Housing and grip of a hand-held repeating pipette. Heights are from the underside of the seated tip's flange; the tip enters from the front.

- Tip: flange 26.6 x 3.3 mm, barrel 21.8 mm. A 0.46 mm spring lies over the flange; its 5 mm wide tail sits in the foot's back, and a leg at each side snaps into the foot.
- Piston carriage: 10.1 mm radius at back and sides, rack 14 mm wide with its front face 14 mm ahead of the axis. It slides 50.8 mm.
- Slider neck: 7.2 mm high, 10.1 mm wide, lowest edge at 91 mm.
- Clamp lever: pivot at 21.5 mm when the carriage is down, handle 8.4 mm wide. Two ears, 19 mm across, end 3 mm ahead of the axis when shut; open, they must not rise.
- Dose cam: 8 mm journal, seat at 102.5 mm, up to 21.8 mm across. The rack passes beside it.
- Head cover seats at 163.5 mm. A 2.2 mm screw from below, 22.8 mm behind the axis, and two barbs, 32 degrees to either side of the front, hold it.
- Dial: underside at 165.5 mm. A 3 mm ball on a 2.9 mm spring, 14.6 mm behind the axis, holds its settings; two lugs on the dial stop against the ball's boss.
- Thumb load 35 N, taken by the fingers.
- Wiped with isopropanol.
- 20,000 a year.

One moulding can do all of this, and polypropylene stands the isopropanol. Two halves form the outside, a core from each end the bores, and a front slide the mouth and slots. The cover's screw recess and two barb windows are open only downward, so each needs a small pin that draws down before the halves part. The bores widen away from a 2 mm shelf that carries the cam.

Tapered bores would guide the carriage badly, so five straight rails stand in the lower one, 0.2 mm clear of holder and rack. The slider's slot is 58 mm long: 50.8 mm of travel and 7.2 mm of neck.

The foot's groove is 4.1 mm high, which leaves 0.34 mm over flange and spring. Its mouth has 1.5 mm lead-ins, and the throat is 22.6 mm wide for the barrel.

Two ribs start 4.2 mm ahead of the axis. The ears of a shut lever pass 1.2 mm behind them; an open lever's ears catch underneath.

The fingers pull against a rim 48 mm wide and 58 mm deep. Sixteen shallow grooves run round the grip's back and sides.

The part in CadQuery (millimetres):

```python
"""Body. z = 0 is the foot's underside, 5.5 mm below the underside of the seated tip's flange; the front faces +x."""

from math import acos, atan2, cos, degrees, hypot, radians, sin, tan
import cadquery as cq

DRAFT = 0.55  # degrees
PLAY, JOURNAL_PLAY = 0.2, 0.3  # moulded slides, a side; moulded journals, across and endwise
UP = (True, True, False)
FLANGE_Z, FLANGE_D, FLANGE_T = 114, 26.6, 3.3
STEM_PROUD = 13.2
FOOT_R, FOOT_H, LEDGE, CEILING, MOUTH_X, MOUTH_H = 16.5, 14.5, 5.5, 9.6, 9, 45
LEAD_IN, THROAT, PILLAR_Y, CEILING_RISE = 1.5, 22.6, 14.6, 10  # at the mouth; the ceiling rises in degrees
GRIP_R, FRONT, FRONT_HALF = 14.2, 16.7, 12.2
GROOVES, GROOVE_Z, GROOVE_STEP, GROOVE_ARC = 16, 58.5, 6.4, 204
WINDOW_Z, WINDOW_TOP, SIDE_WINDOW, BACK_WINDOW = 3.5, 10, (-1.5, 5.7), (-13.8, -7.1)
LEVER_SLOT, LEVER_SLOT_TOP, SLIDER_SLOT, SLIDER_SLOT_Z = 9.4, 76.5, 11, (96.5, 154.5)
FLARE_Z, FLARE_R = 154, 12
RIM_R, RIM_BACK, RIM_Z, RIM_WALL, RIM_EDGE, TRAY, BODY_H = 24, 34, 167.3, 1.6, 0.8, 169, 171.5
SHELF, SHELF_T, JOURNAL_D, RAIL_R = 108, 2, 8, 10.3
BAR_X, BAR_Y, BAR_DROP = (4.2, 5.4), 8.4, 7.4  # ribs that bar an open lever; they end this far under its lowest pivot
COVER_H = 11.8
COVER_T = 1.4
HEAD_SCREW_X = -22.8
BARB, BARB_ARC, BARB_T, BARB_ANGLE = 0.4, 20, 0.9, 32
DIAL_H = 8.2
DETENT_R, DETENT_BALL, DETENT_DROP, DETENT_BOSS_R, DETENT_FLOOR = 14.6, 3, 0.6, 2.5, 7.5  # the bore's floor is from the ball's centre; ball, track and the cam's seat are greased
RACK_X = 14
RACK_T = 3
RACK_W = 14
PIVOT_Z = 5
SHOE_T = 0.46
SHOE_OUT = 12.9
FULCRUM_X = -0.5
TAIL_X = -14.7
TAIL_W = 5
SLIT_H = 1.3
CLEAR_D = 2.6
CLAMPED = 2


def polar(length, angle):
    return length * cos(radians(angle)), length * sin(radians(angle))


# Heights in the product, like FLANGE_Z: from the tip's nozzle, not from the foot
BODY_Z = FLANGE_Z - LEDGE
COVER_Z = BODY_Z + TRAY
DIAL_Z = COVER_Z + COVER_H - COVER_T - PLAY - DIAL_H
DETENT_Z = DIAL_Z - DETENT_BALL / 2 + DETENT_DROP
HOLDER_LOW = FLANGE_Z + FLANGE_T + STEM_PROUD
SHOE_BEND_R = 4.5 * SHOE_T
SHOE_LEG_Y = SHOE_OUT + SHOE_BEND_R


def plane_at(x, y, z):
    return cq.Workplane("XY", origin=(x, y, z))


def loft(sections, ruled=False):
    return cq.Workplane(obj=cq.Solid.makeLoft([section.val() for section in sections], ruled))


def d_section(z, radius, front, half, corner, back=0):
    """A round back with straight flanks that lean in to a flat front."""
    lean = degrees(atan2(half, front + back) + acos(radius / hypot(front + back, half)))
    x, y = polar(radius, lean)
    x -= back
    # Centre of the rounded front corner, then the corner's middle and its end on the flank
    cx = front - corner
    cy = (radius - corner - (back + cx) * cos(radians(lean))) / sin(radians(lean))
    mid_x, mid_y = polar(corner, lean / 2)
    end_x, end_y = polar(corner, lean)
    return (
        plane_at(0, 0, z)
        .moveTo(x, y)
        .threePointArc((-back - radius, 0), (x, -y))
        .lineTo(cx + end_x, -cy - end_y)
        .threePointArc((cx + mid_x, -cy - mid_y), (front, -cy))
        .lineTo(front, cy)
        .threePointArc((cx + mid_x, cy + mid_y), (cx + end_x, cy + end_y))
        .close()
    )


def oval(z, radius, back):
    """Round at the front, drawn out to the back."""
    return (
        plane_at(0, 0, z)
        .moveTo(0, -radius)
        .threePointArc((radius, 0), (0, radius))
        .ellipseArc(back, radius, 90, 270)
        .close()
    )


def horseshoe(z, radius, front):
    return (
        plane_at(0, 0, z)
        .moveTo(0, radius)
        .threePointArc((-radius, 0), (0, -radius))
        .lineTo(front, -radius)
        .lineTo(front, radius)
        .close()
    )


def turned(points, arc, middle):
    """A profile of (radius, z) turned about z."""
    solid = cq.Workplane("XZ").polyline(points).close().revolve(arc, (0, 0, 0), (0, 1, 0))
    return solid.rotate((0, 0, 0), (0, 0, 1), middle - arc / 2)


def slope(length):
    return length * tan(radians(DRAFT))


def flare(z, radius, out, front, half, corner):
    """The grip's section where it has spread toward the finger flange."""
    return d_section(z, radius + 0.55 * out, front, half + 0.25 * out, corner, 0.45 * out)


def flange_room(z0, z1):
    """The outline that takes the tip's flange; it widens toward the mouth."""
    radius = FLANGE_D / 2 + PLAY
    side = [(0, radius), (3.5, PILLAR_Y), (MOUTH_X - 1, PILLAR_Y + slope(MOUTH_X)), (MOUTH_X + 1, PILLAR_Y + 1)]
    way_in = plane_at(0, 0, z0).polyline([(x, -y) for x, y in side] + side[::-1]).close().extrude(z1 - z0)
    return plane_at(0, 0, z0).circle(radius).extrude(z1 - z0).union(way_in)


def flange_groove():
    """Ledge and ceiling lead the flange in; the ceiling rises over the spring's toes, and a slit holds its tail"""
    x, rise = MOUTH_X - LEAD_IN, (MOUTH_X - LEAD_IN - FULCRUM_X) * tan(radians(CEILING_RISE))
    profile = [
        (-FOOT_R, LEDGE),
        (x, LEDGE),
        (x + 2 * LEAD_IN, LEDGE - 2 * LEAD_IN),
        (x + 2 * LEAD_IN, CEILING + rise + LEAD_IN * 1.5),
        (x, CEILING + rise),
        (FULCRUM_X, CEILING),
        (-FOOT_R, CEILING),
    ]
    groove = cq.Workplane("XZ", origin=(0, FOOT_R, 0)).polyline(profile).close().extrude(2 * FOOT_R)
    slit = plane_at(TAIL_X - PLAY, 0, CEILING - SLIT_H).box(3, TAIL_W + 2 * PLAY, SLIT_H, centered=(False, True, False))
    return groove.intersect(flange_room(0, FOOT_H)).union(slit)


def screw_recess():
    """Under the finger flange, for the cover's screw"""
    return cq.Solid.makeCone(2.3, 2.3 + slope(7), 7, cq.Vector(HEAD_SCREW_X, 0, TRAY - CLAMPED), cq.Vector(0, 0, -1))


def barb_windows():
    """Their upper edges catch the cover's barbs. They are open under the rim's front for the mould"""
    edge, low, lip = RIM_R - RIM_WALL, RIM_Z - 3, TRAY + BARB_T + 0.05
    return [turned([(edge - 0.9, low), (edge + BARB + 0.1, low), (edge + BARB, lip), (edge - 0.8, lip)], BARB_ARC + 4, side * BARB_ANGLE) for side in (-1, 1)]


def side_windows():
    windows = cq.Workplane("XY")
    for (x0, x1), top in ((SIDE_WINDOW, WINDOW_TOP), (BACK_WINDOW, CEILING)):
        for y in (5, -5 - FOOT_R):
            windows = windows.add(plane_at(x0, y, WINDOW_Z).box(x1 - x0, FOOT_R, top - WINDOW_Z, centered=False))
    windows = windows.combine()
    # a sill for the spring's legs
    sill = plane_at(SIDE_WINDOW[0], 0, 0).box(MOUTH_X, 2 * SHOE_LEG_Y + 1, LEDGE, centered=(False, True, False))
    return windows.cut(flange_room(0, FOOT_H)).cut(sill)


def body_skin():
    finger_flange = (
        loft([oval(RIM_Z - 1.8, RIM_R - 3, RIM_BACK - 9), oval(RIM_Z, RIM_R, RIM_BACK), oval(BODY_H, RIM_R, RIM_BACK)], ruled=True)
        .edges()
        .filter(lambda e: abs(e.Center().z - RIM_Z) < 0.1 or e.Center().z > BODY_H - 0.1)
        .fillet(RIM_EDGE)
    )
    skin = horseshoe(0, FOOT_R, FRONT).extrude(FOOT_H)
    skin = skin.edges(">Z and (not >X)").fillet(2.2)
    skin = skin.edges("<Z and (not >X)").fillet(0.6)
    skin = skin.union(d_section(CEILING, GRIP_R, FRONT, FRONT_HALF, 3).extrude(FLARE_Z - CEILING))
    spread = [polar(FLARE_R, a) for a in range(0, 76, 15)]
    skin = skin.union(loft([flare(FLARE_Z + y, GRIP_R, FLARE_R - x, FRONT, FRONT_HALF, 3) for x, y in spread]))
    skin = skin.union(finger_flange)
    # Grip grooves, with round ends
    heights = [GROOVE_Z + k * GROOVE_STEP for k in range(GROOVES)]
    grooves = (
        cq.Workplane("XZ")
        .pushPoints([(GRIP_R + 0.4, z) for z in heights])
        .circle(0.85)
        .revolve(GROOVE_ARC, (0, 0, 0), (0, 1, 0))
        .rotate((0, 0, 0), (0, 0, 1), 180 - GROOVE_ARC / 2)
    )
    ends = [(*polar(GRIP_R + 0.4, 180 + side * GROOVE_ARC / 2), z) for z in heights for side in (-1, 1)]
    skin = skin.cut(grooves).cut(cq.Workplane("XY").pushPoints(ends).sphere(0.9, direct=(1, 0, 0)))
    # The mouth takes the tip, the slots pass lever and slider
    mouth = (
        cq.Workplane("XZ", origin=(0, FOOT_R + 1, 0))
        .polyline([(MOUTH_X, -1), (FRONT + 1, -1), (FRONT + 1, MOUTH_H + 9), (FRONT - 0.3, MOUTH_H + 3), (MOUTH_X, MOUTH_H)])
        .close()
        .extrude(2 * (FOOT_R + 1))
        .edges(cq.selectors.NearestToPointSelector((FRONT - 0.3, 0, MOUTH_H + 3)))
        .fillet(3)
    )
    skin = skin.cut(mouth)
    for width, (z0, z1) in ((LEVER_SLOT, (MOUTH_H, LEVER_SLOT_TOP)), (SLIDER_SLOT, SLIDER_SLOT_Z)):
        skin = skin.cut(plane_at(FRONT, 0, z0).box(8, width, z1 - z0, centered=UP))
    for tool in (flange_groove(), side_windows(), screw_recess(), *barb_windows()):
        skin = skin.cut(tool)
    return skin


def lower_bore():
    """Under the shelf, with the barrel's way in, five straight rails for the carriage and two ribs that bar an open lever"""
    top, radius, front = SHELF - SHELF_T, RAIL_R + PLAY, RACK_X + 2 * PLAY
    grow = slope(top + 1)
    bore = loft([d_section(-1, radius + grow, front + grow, 9.2 + grow, 1 + grow), d_section(top, radius, front, 9.2, 1)], ruled=True)
    bore = bore.union(turned([(FOOT_R - 3.4, -1), (FOOT_R - 1.8, -1), (FOOT_R - 2, 2), (FOOT_R - 3.2, 2)], 200, 180))  # cores the ledge
    side = [(0, THROAT / 2), (MOUTH_X - LEAD_IN, THROAT / 2), (MOUTH_X + LEAD_IN, THROAT / 2 + LEAD_IN)]
    outline = [(x, -y) for x, y in side] + side[::-1]
    throat_top = plane_at(0, 0, LEDGE + 1).polyline(outline).close()
    throat_low = plane_at(0, 0, -1).polyline(outline).close().offset2D(slope(LEDGE + 2), "intersection")
    bore = bore.union(loft([throat_top, throat_low], ruled=True))
    for angle in (90, 180, 270):
        bore = bore.cut(turned([(RAIL_R + 1.5, CEILING + 1), (RAIL_R + 1.5, top), (RAIL_R, top), (RAIL_R, 2 * CEILING)], 12, angle))
    shoulder = HOLDER_LOW + PIVOT_Z - BAR_DROP - BODY_Z
    for side in (-1, 1):
        bore = bore.cut(plane_at(RACK_X + PLAY + 1, side * (RACK_W / 2 - 0.7), MOUTH_H).box(2, 1.4, top - MOUTH_H, centered=UP))
        bore = bore.cut(plane_at(sum(BAR_X) / 2, side * (BAR_Y + 2), shoulder).box(BAR_X[1] - BAR_X[0], 4, top - shoulder, centered=UP))
    return bore


def upper_bore():
    """Over the shelf, with the shelf's holes, the detent's boss and the tray for the cover"""
    radius, front = 11.4, RACK_X + PLAY
    rows = ((SHELF, 0), (FLARE_Z + 4, 0), (FLARE_Z + 9, 3), (FLARE_Z + 12.5, 7), (TRAY, 7))
    bore = loft([flare(z, radius + slope(z - SHELF), out, front + slope(z - SHELF), 9.6 + slope(z - SHELF), 1.2) for z, out in rows], ruled=True)
    bore = bore.union(oval(TRAY, RIM_R - RIM_WALL, RIM_BACK - RIM_WALL).extrude(BODY_H + 1 - TRAY))
    boss_top = DIAL_Z - 0.3 - BODY_Z
    bore = bore.cut(cq.Solid.makeCone(DETENT_BOSS_R + slope(14), DETENT_BOSS_R, 14, cq.Vector(-DETENT_R, 0, boss_top - 14)))
    detent = plane_at(-DETENT_R, 0, boss_top).circle((DETENT_BALL + PLAY) / 2).extrude(-(boss_top + BODY_Z - DETENT_Z + DETENT_FLOOR))
    journal = plane_at(0, 0, SHELF).circle((JOURNAL_D + JOURNAL_PLAY) / 2).extrude(-SHELF_T)
    rack_w, rack_t = RACK_W + 2 * PLAY, RACK_T + JOURNAL_PLAY
    rack = plane_at(front - rack_t / 2, 0, SHELF).rect(rack_t, rack_w).extrude(-SHELF_T)
    screw = plane_at(HEAD_SCREW_X, 0, TRAY).circle(CLEAR_D / 2).extrude(-CLAMPED)
    return bore.union(detent).union(journal).union(rack).union(screw)


result = body_skin().cut(lower_bore()).cut(upper_bore())
```
